This plate clamps a rubber wheel body onto its hub from outside. It is the outermost thing on a delivery robot, so it brushes door frames and people's legs. The datum is the rubber's outer face.

- The hub's barrel, 70 mm across, stands 2 mm out of the rubber and must centre the plate.
- Six M6 bolts at radius 61 run to threads in the hub. Round each one a 10 mm spacer ends flush with the rubber.
- Between the bolts the rubber has six open pockets, 34 mm across at radius 58. They must be closed against grit.
- The flexing spokes start at radius 84 and must stay free.
- The wheel passes 40 N m through the six bolts.
- Rain, and salt in winter.
- Yearly need: 160.

The pockets reach out to radius 58 + 17 = 75 and the spokes start at 84, so the plate's radius must lie between them. I take 78, which covers the pockets by 3 mm.

It is turned from 6061-T6, 6 mm thick, and anodised black. A recess in the inner face, 70.2 across and 2 deep, drops over the barrel and centres the plate. The plate then bears on the barrel and the six spacers, so tightening the bolts cannot crush the rubber.

Nothing may catch on a door frame. The bolt heads are countersunk 3.4 mm deep, which leaves 2.6 mm of metal under them, and the outer edge is rounded to 3 mm. Each bolt carries 40 / (6 x 0.061) = 109 N from the drive, a small load for that section.

The part in CadQuery (millimetres):

```python
"""Hub cap."""

import cadquery as cq

BOLTS = 6
BOLT_R = 61
CAP_D, CAP_T, CAP_EDGE, CAP_PILOT = 156, 6, 3, 2
HUB_D = 70
LEAD_IN = 0.5
CLEAR = {3: 3.4, 4: 4.5, 5: 5.5, 6: 6.6, 8: 9}  # ISO 273 medium
SUNK_HEAD = 2.24  # ISO 10642 head, in diameters


cap = (
    cq.Workplane("XY")
    .circle(CAP_D / 2)
    .extrude(CAP_T)
    .faces("<Z")
    .workplane()
    .hole(HUB_D + 0.2, CAP_PILOT)
    .faces("<Z")
    .edges(cq.selectors.RadiusNthSelector(0))
    .chamfer(LEAD_IN)
    .faces(">Z")
    .edges()
    .fillet(CAP_EDGE)
)
cap = (
    cap.faces(">Z")
    .workplane(origin=(0, 0, CAP_T))
    .polarArray(BOLT_R, 0, 360, BOLTS)
    .cskHole(CLEAR[6], SUNK_HEAD * 6, 90)
)

result = cap
```
